- Job: the upper half of a toy turtle's head, seen from above in the shop picture. With the jaw below it, it must hold air for good, because that air helps the toy float.
- Datum: the plane between crown and jaw is z = 0; y runs aft from the shoulder axis.
- Jaw: same outline, 29 mm wide, from y = -57.7 to -24.9. Two pegs rise from it at x = 0, y = -31 and -51, 2.5 mm long and just under 2 mm thick.
- Body: its throat has a front face at y = -24.8 and a rear face at y = -23.2. The opening is 8.1 x 6.7 mm, centred on z = 0. Behind it is a pocket of 10.8 x 9.4 mm.
- Load: 70 N forward or down on the head, shared with the jaw.
- Warm, soapy water. 100,000 a year.

This half has to look like a turtle, seal in air and hold on to the body through a small opening. ABS suits all three: it moulds fine relief and welds ultrasonically to a jaw of the same plastic.

The dome has a 1.2 mm wall. The eyes, their lids, the brows and the ridge of the beak are all raised on the outside, so that the mould can open straight up without side cores. Raised square to the dome, the lids would still catch in it: the upper lid would overhang the crease round the eyeball by about 0.3 mm, and the outer foot of the lower lid would tuck in by about 0.1 mm. So the upper lid's inner face leans back from the eyeball by 10 degrees, and the lower lid's outer face widens downward until it meets the cheek.

The neck is half of an 8 x 6.6 mm rounded rectangle, which can't turn in its opening. Behind the throat it ends in a flange 2 mm thick that stands 1.2 mm proud and takes the forward pull. The hollow inside the neck stops at that flange, so the flange also shuts the air space. The nape is thicker than the dome, at 1.9 mm, where the neck joins. Two bosses, 4.2 mm across, take the jaw's pegs and line up the halves for welding. A flat rim wouldn't weld airtight, so a pointed ridge, 0.3 mm high and 0.6 mm wide, stands on it and melts into the jaw's flat rim. It runs unbroken round the dome, along both sides of the neck and across the flange. Its section is 0.09 mm², which spread over the 1.2 mm wall leaves a film of less than 0.08 mm, so the 6.6 mm high neck still fits its 6.7 mm opening.

The model, in CadQuery:

```python
"""Head crown."""

import math
import cadquery as cq

WALL = 1.2
DRAFT = 1
RIB_DRAFT = 0.5
HEAD = [(-57.7, 0, 0, 0), (-56, 6.9, 5.4, 4.4), (-54, 9.6, 7.7, 6.1), (-51, 12.1, 10.2, 7.8), (-48, 13.7, 12, 8.9), (-44.5, 14.6, 13.1, 9.5),
        (-39, 13.5, 13.2, 9.5), (-34, 12.2, 11.8, 8.8), (-30, 11, 9.7, 7.8), (-27, 9.6, 7.7, 6.8), (-24.9, 8.4, 6.1, 6)]
BROW_X, BROW_Y, BROW_WIDE, BROW_LONG, BROW_HIGH = 6.8, -47.5, 3.4, 5.5, 2.4
BEAK, BEAK_HIGH = [(0, -56), (1.8, -55.2), (3.3, -52.6), (3.9, -49.4), (3, -46.2), (1.4, -43.6), (0, -42.4)], 1.2
EYE = [(12.2, -43.4, 0.7, 1.7), (11, -44, 0.9, 2), (9.3, -45.6, 1, 2.2), (7.7, -47.8, 1, 2.2), (6.4, -50.2, 0.9, 2), (5.5, -52.6, 0.8, 1.8),
       (5.3, -54.1, 0.6, 1.5), (6.6, -54.2, 0.45, 1.4), (8.6, -53.1, 0.4, 1.4), (10.6, -51.4, 0.4, 1.4), (12.1, -49.2, 0.4, 1.4),
       (12.9, -46.7, 0.4, 1.4), (12.9, -44.4, 0.5, 1.5)]
EYE_BULGE = 0.7
NECK_HALF, NECK_HIGH, NECK_FLANGE, NECK_FLANGE_Y, NECK_FLANGE_T = 4, 3.3, 1.2, -23.1, 2
NAPE_WALL, NECK_WALL = 1.9, 1.6
HEAD_PEGS_Y = (-31, -51)
PEG_D = 2
PEG_BOSS_D = 4.2
LEAD_IN = 0.3
RIDGE_HIGH, RIDGE_WIDE = 0.3, 0.6  # the ridge that melts into the jaw


def slope(degrees):
    return math.tan(math.radians(degrees))


def polar(radius, degrees):
    return radius * math.cos(math.radians(degrees)), radius * math.sin(math.radians(degrees))


def all_round(half):
    """A whole outline from its right half, anticlockwise from the tail."""
    return [cq.Vector(-x, y) for x, y in half[:0:-1]] + [cq.Vector(x, y) for x, y in half[:-1]]


def knots(points):
    steps = [0.0]
    for a, b in zip(points, points[1:] + points[:1]):
        steps.append(steps[-1] + (b - a).Length)
    return steps


def ring(points, steps):
    """A smooth closed curve through the points."""
    return cq.Wire.assembleEdges([cq.Edge.makeSpline(points, periodic=True, parameters=steps)])


def tip(point):
    """A ring of no size: the edge at the apex of a cone."""
    cone = cq.Solid.makeCone(1, 0, 1, point - cq.Vector(0, 0, 1))
    edges = [e for wire in cone.Wires() for e in wire]
    return cq.Wire.assembleEdges([next(e for e in edges if all(v.Z > point.z - 0.5 for v in e.Vertices()))])


def oval(degrees, fullness):
    """A point of a unit oval: fullness 2 is a circle, more is squarer."""
    c, s = polar(1, degrees)
    size = (abs(c) ** fullness + abs(s) ** fullness) ** (1 / fullness)
    return c / size, s / size


def skin(rings, steps):
    """The side of a loft, without its ends."""
    return cq.Solid.makeLoft([tip(r) if isinstance(r, cq.Vector) else ring(r, steps) for r in rings]).Faces()[0]


def closed(faces):
    return cq.Solid.makeSolid(cq.Shell.makeShell(faces)).fix()


def flat(edges):
    return cq.Face.makeFromWires(cq.Wire.assembleEdges(edges))


def between(rows, s):
    """The values at s on smooth curves through the rows."""
    k = max(i for i in range(len(rows) - 1) if rows[i][0] <= s + 1e-9)
    a, b = rows[k], rows[k + 1]
    before, after = rows[max(k - 1, 0)], rows[min(k + 2, len(rows) - 1)]
    h = b[0] - a[0]
    t = (s - a[0]) / h
    return [(1 + 2 * t) * (1 - t) ** 2 * a[i] + t * t * (3 - 2 * t) * b[i]
            + h * t * (1 - t) * ((1 - t) * (b[i] - before[i]) / (b[0] - before[0]) - t * (after[i] - a[i]) / (after[0] - a[0]))
            for i in range(1, len(a))]


def post(x, y, z0, z1, d, draft=RIB_DRAFT):
    """A round post that is d across at z1, and thicker toward z0."""
    high = abs(z1 - z0)
    return cq.Solid.makeCone(d / 2 + high * slope(draft), d / 2, high, cq.Vector(x, y, z0), cq.Vector(0, 0, math.copysign(1, z1 - z0)))


def socket(x, y, z0, z1, d):
    """A hole that is d across at z1, with a lead-in at its mouth z0."""
    mouth = d + 2 * abs(z1 - z0) * slope(RIB_DRAFT)
    lead_in = post(x, y, z0, z0 + math.copysign(LEAD_IN + 0.1, z1 - z0), mouth - 0.2, 45)
    return cq.Workplane(obj=post(x, y, z0, z1, d)).union(cq.Workplane(obj=lead_in))


def neck(y0, y1, grown=0.0):
    """The neck, a rounded rectangle in section, which the opening in the body's throat keeps from turning."""
    return (
        cq.Workplane("XY", origin=(0, y0, 0))
        .box(2 * (NECK_HALF + grown), y1 - y0, 2 * (NECK_HIGH + grown), centered=(True, False, True))
        .edges("|Y")
        .fillet(NECK_HIGH - 1 + grown)
    )


def ahead(y):
    """All that lies before a plane across the head at y, which leans by the draft."""
    return cq.Workplane(cq.Plane((0, y, 0), (1, 0, 0), (0, -1, -slope(DRAFT)))).rect(60, 60).extrude(60)


def brows(x, y):
    return BROW_HIGH * math.exp(-((abs(x) - BROW_X) / BROW_WIDE) ** 2 - ((y - BROW_Y) / BROW_LONG) ** 2)


def skull(wall=0.0, fullness=2.2, count=18):
    """The upper half of the head, dome up. With wall: the room inside."""
    squares = [(y, half ** 2, high ** 2) for y, half, high, _ in HEAD]
    first, last = HEAD[0][0] + 0.03, HEAD[-1][0]
    places = [first + (last - first) * (1 - polar(1, 90 * k / count)[0]) for k in range(count + 1)]
    cuts = [(s, *map(math.sqrt, between(squares, s))) for s in places]
    arches, chords = [], []
    for k, (s, half, high) in enumerate(cuts):
        a, b = cuts[max(k - 1, 0)], cuts[min(k + 1, count)]
        lean = math.atan2((b[1] + b[2] - a[1] - a[2]) / 2, b[0] - a[0])
        y, thin = s + wall * math.sin(lean), wall * math.cos(lean)
        points = []
        for i in range(17):
            across, up = oval(180 * i / 16, fullness)
            x = (half - thin - up * (high - thin) * slope(DRAFT)) * across
            points.append(cq.Vector(x, y, up * (high - thin + up * brows(x, y)) * (0 < i < 16)))
        arches.append(cq.Edge.makeSpline(points, parameters=[float(i) for i in range(17)]))
        chords.append(cq.Edge.makeLine(points[0], points[-1]))
    sections = [cq.Wire.assembleEdges(pair) for pair in zip(arches, chords)]
    top = max(cq.Solid.makeLoft(sections).Faces(), key=lambda f: f.Area())
    sides = [e for e in top.Edges() if abs(e.positionAt(0.5).z) < 1e-4]
    return closed([top, flat([chords[0], chords[-1], *sides]), *(flat([arches[k], chords[k]]) for k in (0, -1))])


dome = skull()
mid_wall = skull(WALL / 2)
crown_skin = max(dome.Faces(), key=lambda f: f.Area())


def crossings(solid, start, way):
    """The ends of a ray's part inside the solid, nearest first."""
    inside = cq.Edge.makeLine(start, start + way * 29).intersect(solid)
    return sorted((v.Center() for v in inside.Vertices()), key=way.dot)


def on_skin(start, way):
    return crossings(dome, start, way)[0]


def normal_at(point):
    return crown_skin.normalAt(point).normalized()


def beak():
    """The ridge that rises between the brows and runs down to the nose."""
    plan = all_round(BEAK)
    centre = sum(plan, cq.Vector()) / len(plan)

    def contour(size, high):
        spots = [on_skin(centre + (p - centre) * size + cq.Vector(0, 0, 30), cq.Vector(0, 0, -1)) for p in plan]
        return [p + normal_at(p) * high for p in spots]

    buried = contour(1.1, -0.3)
    strips = [[contour(0, BEAK_HIGH)[0], *(contour(size, BEAK_HIGH * (1 - size ** 2)) for size in (0.25, 0.5, 0.75)), buried],
              [buried, contour(0, -4)[0]]]
    return closed([skin(strip, knots(plan)) for strip in strips])


def eye():
    """The right eyeball inside its lids."""
    edge = [on_skin(cq.Vector(x, y, 30), cq.Vector(0, 0, -1)) for x, y, _, _ in EYE]
    normals = [normal_at(p) for p in edge]
    centre, gaze = sum(edge, cq.Vector()) / len(edge), sum(normals, cq.Vector()).normalized()
    outward = [(b - a).cross(n).normalized() for a, b, n in zip(edge[-1:] + edge[:-1], edge[1:] + edge[:1], normals)]
    aside = [cq.Vector(b.y - a.y, a.x - b.x).normalized() for a, b in zip(edge[-1:] + edge[:-1], edge[1:] + edge[:1])]  # outward, seen from above

    def lid(wide, high, lift):
        return [p + o * (row[3] * wide) + n * (row[2] * high + lift) for p, o, n, row in zip(edge, outward, normals, EYE)]

    def ball(size):
        return [on_skin(centre + (p - centre) * size + gaze * 6, gaze * -1) + gaze * (0.15 + EYE_BULGE * (1 - size ** 2)) for p in edge]

    # seen from above, each ring of the lids lies outside the one before it, by the draft that ends its row: so they don't catch in the mould
    rings = [lid(0, 0, 0.15)]
    for *place, draft in ((0.15, 0.8, 0.05, 10), (0.38, 1, 0, 20), (0.7, 0.55, 0, 8), (1, 0, -0.12, 8), (1.2, 0, -0.6, 5)):
        rings.append([q + a * max(0, abs(q.z - p.z) * slope(draft) - (q - p).dot(a)) for p, q, a in zip(rings[-1], lid(*place), aside)])
    buried = [p + a * (2 * slope(DRAFT)) - cq.Vector(0, 0, 2) for p, a in zip(rings[-1], aside)]
    strips = [[ball(0)[0], ball(0.25), ball(0.5), ball(0.75), rings[0]],
              rings,
              [rings[-1], buried],
              [buried, centre - gaze * 4]]
    return closed([skin(strip, knots(edge)) for strip in strips])


def head_half():
    back = HEAD[-1][0]
    room = (
        cq.Workplane(obj=skull(WALL))
        .intersect(ahead(back - NAPE_WALL))
        .union(neck(back - NAPE_WALL - 1, NECK_FLANGE_Y, -NECK_WALL))
    )
    flange = (
        cq.Workplane("XY", origin=(0, NECK_FLANGE_Y + NECK_FLANGE_T / 2, 0))
        .rect(20, NECK_FLANGE_T)
        .extrude(8, taper=DRAFT)
        .intersect(neck(NECK_FLANGE_Y - 0.1, NECK_FLANGE_Y + NECK_FLANGE_T + 0.1, NECK_FLANGE))
    )
    stub = (
        neck(back - 1, NECK_FLANGE_Y + 0.5)
        .union(flange)
        .intersect(cq.Workplane().box(40, 80, 20, centered=(True, True, False)))
    )
    right_eye = eye()
    half = (
        cq.Workplane(obj=dome)
        .intersect(ahead(back - 0.02))
        .union(cq.Workplane().newObject([right_eye, right_eye.mirror("YZ"), beak()]))
        .union(stub)
        .cut(room)
    )
    for y in HEAD_PEGS_Y:  # bosses of the pegs
        half = half.union(cq.Workplane(obj=post(0, y, 20, 0, PEG_BOSS_D)).intersect(cq.Workplane(obj=mid_wall)))
    return half


def weld_ridge():
    """The pointed ridge along the middle of the rim: round the dome, along both sides of the neck and across the flange."""
    nape, flange, neck_x = HEAD[-1][0] - NAPE_WALL / 2, NECK_FLANGE_Y + NECK_FLANGE_T / 2, NECK_HALF - NECK_WALL / 2

    def spot(y, degrees):
        """Where a ray from (0, y) passes the middle of the dome's wall."""
        place = crossings(mid_wall, cq.Vector(0, y, 0.05), cq.Vector(*polar(1, degrees)))[-1]
        return place.x, place.y

    half = [*(spot(-43, a) for a in range(-90, 61, 10)), spot(nape, 0), (neck_x, nape), (neck_x, flange), (0, flange)]
    tips = [p - cq.Vector(0, 0, RIDGE_HIGH) for p in all_round(half)]
    ways = [(b - a).normalized() for a, b in zip(tips, tips[1:] + tips[:1])]
    out = [cq.Vector(a.y + b.y, -a.x - b.x) * (RIDGE_WIDE / 2 / (1 + a.dot(b))) for a, b in zip(ways[-1:] + ways[:-1], ways)]
    # the flanks run on a little way into the rim
    feet = [[p + (o * side + cq.Vector(0, 0, RIDGE_HIGH)) * 1.3 for p, o in zip(tips, out)] for side in (1, -1)]
    flanks = [cq.Face.makeFromWires(cq.Wire.makePolygon([tips[k - 1], tips[k], foot[k], foot[k - 1]], close=True))
              for foot in feet for k in range(len(tips))]
    outer, inner = [cq.Wire.makePolygon(foot, close=True) for foot in feet]
    return closed([*flanks, cq.Face.makeFromWires(outer, [inner])])


crown = head_half().union(cq.Workplane(obj=weld_ridge()))
for y in HEAD_PEGS_Y:
    crown = crown.cut(socket(0, y, 0, between(HEAD, y)[1] - WALL - 0.6, PEG_D - 0.1))

result = crown
```
